A walking toy's leg frame hangs from its body by two side pieces, one each side. Datum: middle leg axle; inner face on the body's flank. Coordinates are (fore-aft, height) in mm.
- Middle axle: 2.8 mm journal at (0, 0), turning slowly, dry.
- Body: 3 mm pins at (±15, 15), gripped over 3 mm, with heads 4 mm across and 2 deep. A fingernail must reach the heads from above.
- Two rails, fore and aft: ends 2.5 thick, from ±11.4 outward, heights −3.4 to 8.4. Their full 5 mm thickness starts at ±19. Faces finish flush.
- Rail fixings: 3 mm pins at (±15, 5) and rods at (±15, 0).
- Spare 3 mm holes at (0, 5) and (±10, 0).
- A turning hub, 5.5 across, stands out 3.6 from the flank at (0, 20).
- Load: up to 11 N on each body pin and 22 N on each rail fixing.
- 400,000 a year.

Holes for pins, rods and an axle must agree with other pieces, so I mould the plate in ABS, which shrinks little and is stiff. It is 5 mm thick like the rails, 37.6 mm long and 21.7 mm high.

Laps 2.5 mm deep in the outer face take the rail ends, so the faces finish flush. Two ears rise to 18.2 mm for the body pins. Between them the top edge drops to 9.8 mm: straight across at ear height, it would run into the hub, whose underside is at 17.25.

The body pins' recesses are 2 mm deep and open at the top for a fingernail. That leaves 3 mm of hole. The rail fixings bear hardest: 22 / (3 × 1.75) = 4 MPa. The axle hole is 3.0 mm, 0.2 mm free on the journal.

A solid 5 mm plate would sink and cool slowly, so pockets 3 mm deep core it from the inner face. The plate is symmetrical fore and aft, and fits either side.

The model, in FreeCAD:

```python
"""Chassis plate. Inner face on z = 0. The rails' tabs lie in the laps at both ends."""

import FreeCAD as App
import Part
from FreeCAD import Vector
from math import radians, sqrt, tan

GRID, BEAM_T = 5, 5
HOLE_D, CBORE_D, CBORE_DEPTH = 3, 4, 1.2
PLAY = 0.2
DRAFT = 1
LEAD_IN = 0.3
RIB = 1.2
ROD_D = 4
POST_Y, POST_Z = 3 * GRID, 3 * GRID
COARSE_M = 1
AXLE_TEETH, IDLER_TEETH = 10, 20
IDLER_Y = COARSE_M * (AXLE_TEETH + IDLER_TEETH) / 2
AXLE_Y = 2 * IDLER_Y
RAIL_L = 37.2
RAIL_H = 11.8
CHASSIS_Y, CHASSIS_BOTTOM, CHASSIS_TOP, EAR_Y, EAR_TOP = 18.8, -3.5, 9.8, 10.8, 18.2
LAP_STEP = (6.7, 3.2)
PIN_HEAD_DEPTH = 2
SHARP = 0.001  # radius at the foot of the cone in a drafted inside corner


def slope(length, angle=DRAFT):
    return length * tan(radians(angle))


def outline(points, z, radius=0, inset=0):
    """A closed wire at height z, with square corners rounded by the radius, then moved inwards by the inset."""
    area = sum(a[0] * b[1] - a[1] * b[0] for a, b in zip(points, points[1:] + points[:1]))
    points = [Vector(x, y, z) for x, y in (points if area > 0 else points[::-1])]
    corners = []
    for a, p, b in zip(points[-1:] + points[:-1], points, points[1:] + points[:1]):
        u, v = (p - a).normalize(), (b - p).normalize()
        if u.cross(v).z < 0:
            r = max(radius, SHARP) + inset
        else:
            r = max(radius - inset, 0)
        p = p + Vector(-u.y - v.y, u.x + v.x, 0) * inset
        corners.append((r, p - u * r, p + (v - u) * (r * (1 - sqrt(0.5))), p + v * r))
    edges = []
    for (r, start, middle, end), following in zip(corners, corners[1:] + corners[:1]):
        if r > 0:
            edges.append(Part.Arc(start, middle, end).toShape())
        edges.append(Part.LineSegment(end, following[1]).toShape())
    return Part.Wire(edges)


def oblong(x0, x1, y0, y1):
    return [(x0, y0), (x1, y0), (x1, y1), (x0, y1)]


def prism(points, z0, z1, draft=0, radius=0):
    """The outline, drawn at z0 and carried up to z1, narrowing by the draft."""
    base = outline(points, z0, radius)
    if draft:
        return Part.makeLoft([base, outline(points, z1, radius, slope(z1 - z0, draft))], True, True)
    return Part.Face(base).extrude(Vector(0, 0, z1 - z0))


def turned(profile):
    """A profile of (radius, z) revolved about z."""
    wire = Part.makePolygon([Vector(r, 0, z) for r, z in profile + profile[:1]])
    return Part.Face(wire).revolve(Vector(0, 0, 0), Vector(0, 0, 1), 360)


def pin_hole(z0, z1, low=CBORE_DEPTH, high=CBORE_DEPTH):
    """A pin hole, with a counterbore of the given depth at each end."""
    r, wide = HOLE_D / 2, CBORE_D / 2

    def mouth(z, way, depth):
        if depth:
            return [(wide, z), (wide - slope(depth, 2), z + way * depth), (r + LEAD_IN / 2, z + way * depth), (r, z + way * (depth + LEAD_IN / 2))]
        return [(r, z)]

    return turned([(0, z0), *mouth(z0, 1, low), *mouth(z1, -1, high)[::-1], (0, z1)])


half = [(CHASSIS_Y, CHASSIS_BOTTOM), (CHASSIS_Y, EAR_TOP), (EAR_Y, EAR_TOP), (EAR_Y, CHASSIS_TOP)]
lap_y, lap_top, mid = AXLE_Y - RAIL_L / 2 - 0.1, GRID / 2 + RAIL_H / 2 + 0.1, BEAM_T / 2

plate = prism(half + [(-y, z) for y, z in half[::-1]], mid, BEAM_T, DRAFT)
# the outer corners; the two inside corners between the ears stay sharp
corner_edges = [e for e in plate.Edges if e.BoundBox.ZLength > 1 and abs(e.CenterOfMass.y - CHASSIS_TOP) > 0.5]
plate = plate.makeFillet(1.2, corner_edges)
plate = plate.fuse(plate.mirror(Vector(0, 0, mid), Vector(0, 0, 1))).removeSplitter()

for way in (1, -1):
    lap = [(LAP_STEP[0], CHASSIS_BOTTOM - 1), (CHASSIS_Y + 1, CHASSIS_BOTTOM - 1), (CHASSIS_Y + 1, lap_top), (lap_y, lap_top), (lap_y, LAP_STEP[1]), LAP_STEP]
    plate = plate.cut(prism([(way * y, z) for y, z in lap], mid, BEAM_T, radius=0.5))
    for y, z in ((way * IDLER_Y, 0), (way * IDLER_Y, GRID), (way * (IDLER_Y - GRID), 0)):
        plate = plate.cut(pin_hole(0, mid, low=0, high=0.6).translated(Vector(y, z, 0)))
    plate = plate.cut(pin_hole(0, BEAM_T, low=0, high=0).translated(Vector(way * POST_Y, POST_Z, 0)))

    # the slot for the pin head runs out through the top of the ear
    x, r, floor = way * POST_Y, (ROD_D + PLAY) / 2, BEAM_T - PIN_HEAD_DEPTH
    left, right = Vector(x - r, POST_Z, floor), Vector(x + r, POST_Z, floor)
    sides = Part.makePolygon([left, left + Vector(0, GRID, 0), right + Vector(0, GRID, 0), right])
    end = Part.Arc(right, Vector(x, POST_Z - r, floor), left).toShape()
    plate = plate.cut(Part.Face(Part.Wire(sides.Edges + [end])).extrude(Vector(0, 0, PIN_HEAD_DEPTH)))

    # cored from the inner face
    core = [(3.2, CHASSIS_BOTTOM + RIB), (LAP_STEP[0] - RIB, CHASSIS_BOTTOM + RIB), (LAP_STEP[0] - RIB, LAP_STEP[1] + RIB), (lap_y - RIB, LAP_STEP[1] + RIB), (lap_y - RIB, CHASSIS_TOP - RIB), (3.2, CHASSIS_TOP - RIB)]
    plate = plate.cut(prism([(way * y, z) for y, z in core], 0, BEAM_T - 2, DRAFT))
    plate = plate.cut(prism(oblong(way * (EAR_Y + RIB), way * (CHASSIS_Y - RIB), lap_top + RIB, POST_Z - 3), 0, BEAM_T - 2, DRAFT, 0.4))

for z in (0, GRID):
    plate = plate.cut(pin_hole(0, BEAM_T).translated(Vector(0, z, 0)))

result = plate.removeSplitter()
Part.show(result)
```
